The floor of a flooded underwater vehicle carries about 7 kg of fittings and closes the hull's 45° lower corners, which start 305 mm from the centreline and end 340 mm from it. In mm to port and aft of midships it runs from −513 to 530, within ±247 at the thrusters beyond ±284, and is held by M5 screws with 15 mm washers at (±70; −120, 170), (±239.5; −400, −180, 210, 400) and (±258; ±239) to a plastic frame that grows 1 mm across and 2 mm along more than metal in 25 K; skid legs of 25 × 16 pass at (±284.5; −223.5, 254.5), a 66 mm sonar looks out at (−55; 455) and a 40 mm magnet at (−105; 258), each with M5 ±39 aft. Weights, zincs and compass sit on M5 pairs 44 apart at (±162; −310, 330, 380, 430, 480) and (25; 470), and a year's need is 12, for sea water.

A wide floor with two straight bends is sheet work: laser cut, then bent on the brake at a 4 mm inside radius. Only the four leg openings are milled after bending: they end 4.5 mm from the bends, and an edge nearer than 8 mm, twice the sheet plus the radius, is pulled out of shape on the brake. 5052-H32 bends well and stands sea water under paint. At 2 mm it weighs a third of the same sheet in stainless. The paint is masked under the zincs and their screws, because they protect the sheet only through bare metal.

The frame's growth sets the screw holes. Slots of 8 × 11 mm let an M5 screw shift 1.5 mm across and 3 mm along. At the row 120 mm ahead of midships they are only 5.5 mm long, so that the sheet is held fore and aft there and slides everywhere else.

The openings clear what passes them: 67 mm for the sonar, 41 mm for the magnet, 27 × 18 mm for each front leg and 27 × 20 mm for each rear one. The frame's 2 mm builds up over the 650 mm from the held row to the stern, so 1.2 mm of it falls at the rear legs, 374.5 mm aft of that row. An opening of 18 mm would leave them only 1 mm, and they would bind; 20 mm leaves 2 mm fore and aft. Nine slots of 70 × 12 mm drain the hull.

CAD program (build123d, mm):

```python
"""Belly. Sheet floor with both bilges bent up; its underside lies on z = 0.
It is masked from the paint under both anodes and under the heads of their screws and the Doppler log's, so that these bear on bare metal."""

from math import cos, radians, sin, tan
from build123d import *

STERN_SEAM = 530
PLATE = 15
SHEET = 2
SEAM = 0.5
BILGE_X = 305
WALL_Y = 284
FRAME_X = 232
FRAME_OUT = FRAME_X + PLATE
FRAME_MID = FRAME_X + PLATE / 2
BULKHEAD_Y = {-1: -520.5, 1: 517.5}
RIB_Y = 239
BELLY_FRAME_Y, BELLY_SADDLE_X, BELLY_RIB_X, BELLY_BEND, BILGE_LEG = (-400, -180, 210, 400), 70, 258, 4, 46.5
BELLY_SLOT = (8, 11)  # the plastic frame grows 1 across and 2 along the sheet in 25 K, from the front saddle
SADDLE_Y = (-120, 170)
LOG_AT = (-55, 455)
SOUNDER_D = 66
SOUNDER_SCREWS = 78
COMPASS_AT = (25, 470)
WEIGHT_SCREWS = 44
WEIGHT_X = 162
WEIGHT_Y = (-310, 330, 380, 430, 480)
WEIGHT_AT = [(side * WEIGHT_X, y) for side in (-1, 1) for y in WEIGHT_Y[:2]]  # the ballast for sea water; all four come off for fresh water, and it still lies level
ANODE_AT = [(WEIGHT_X, y) for y in WEIGHT_Y[2:4]]
SPARE_WEIGHT_AT = [(-WEIGHT_X, y) for y in WEIGHT_Y[2:]] + [(WEIGHT_X, WEIGHT_Y[-1])]  # a weight moved here trims pitch and roll
DRAINS = [(side * x, y) for side in (-1, 1) for x, y in ((45, -200), (45, 240), (70, -305), (70, 345))] + [(0, -305)]
DROP_AT = (-105, 258)
RELEASE_POLE = (40, 5.5)
TONGUE = (272, 297, 16)
STRUT_Y = (-RIB_Y + (PLATE + TONGUE[2]) / 2, RIB_Y + (PLATE + TONGUE[2]) / 2)
STRUT_PLAY = (1, 2)  # fore and aft of a front and of a rear leg: the frame's growth moves the rear ones 1.2
CLEARANCE = {3: 3.4, 4: 4.5, 5: 5.5, 6: 6.6, 8: 9}
X = Vector(1, 0, 0)
Y = Vector(0, 1, 0)


def polar(r, angle, z=0):
    return Vector(r * cos(radians(angle)), r * sin(radians(angle)), z)


def both_sides(points):
    """A half outline, given from bottom to top, with its mirror image."""
    return [*points, *[(-p[0], *p[1:]) for p in reversed(points)]]


def outline(points, mode=Mode.ADD):
    """A polygon in the open sketch; a third number rounds that corner."""
    face = Face(Wire.make_polygon([p[:2] for p in points]))
    for x, y, r in (p for p in points if len(p) == 3):
        face = face.fillet_2d(r, [face.vertices().sort_by_distance((x, y, 0))[0]])
    add(face, mode=mode)


def prism(points, plane, start, stop, mode=Mode.ADD):
    with BuildSketch(plane.offset(start)) as sketch:
        outline(points)
    extrude(sketch.sketch, amount=stop - start, dir=plane.z_dir, mode=mode)


ACROSS = Plane(origin=(0, 0, 0), x_dir=X, z_dir=-Y)  # sketches of (x, z); its offsets run forward
TONGUE_X = sum(TONGUE[:2]) / 2
BELLY_SCREWS = [(side * x, y) for side in (-1, 1) for x, ys in ((BELLY_SADDLE_X, SADDLE_Y), (FRAME_MID, BELLY_FRAME_Y), (BELLY_RIB_X, (-RIB_Y, RIB_Y))) for y in ys]
BELLY_FRONT = BULKHEAD_Y[-1] + PLATE / 2

lean = tan(radians(22.5)) * SHEET
tip = Vector(BILGE_X, 0) + polar(BILGE_LEG, 45)
with BuildPart() as belly:
    section = both_sides([(BILGE_X, 0, BELLY_BEND + SHEET), tuple(tip)[:2], tuple(tip + polar(SHEET, 135))[:2], (BILGE_X - lean, SHEET, BELLY_BEND)])
    prism(section, ACROSS, -WALL_Y + SEAM, WALL_Y - SEAM)
    prism(both_sides([(FRAME_X, BELLY_FRONT), (FRAME_OUT, -504), (FRAME_OUT, STERN_SEAM)]), Plane.XY, 0, SHEET)
    # screw holes, sensor windows and drains
    holes = [(LOG_AT, SOUNDER_D + 1), (DROP_AT, RELEASE_POLE[0] + 1)] + [((x, y + k * SOUNDER_SCREWS / 2), CLEARANCE[5]) for x, y in (LOG_AT, DROP_AT) for k in (-1, 1)]
    holes += [((x + k * WEIGHT_SCREWS / 2, y), CLEARANCE[5]) for x, y in [*WEIGHT_AT, *SPARE_WEIGHT_AT, *ANODE_AT, COMPASS_AT] for k in (-1, 1)]
    with BuildSketch():
        for at, d in holes:
            with Locations(at):
                Circle(d / 2)
        for x, y in BELLY_SCREWS:
            with Locations((x, y)):
                RectangleRounded(BELLY_SLOT[0], CLEARANCE[5] if y == SADDLE_Y[0] else BELLY_SLOT[1], 2.5)
        for y, play in zip(STRUT_Y, STRUT_PLAY):
            with Locations(*[(side * TONGUE_X, y) for side in (-1, 1)]):
                RectangleRounded(TONGUE[1] - TONGUE[0] + 2, TONGUE[2] + 2 * play, 1)
        with Locations(*DRAINS):
            SlotOverall(70, 12, rotation=90)
    extrude(amount=SHEET, mode=Mode.SUBTRACT)

result = belly.part
```
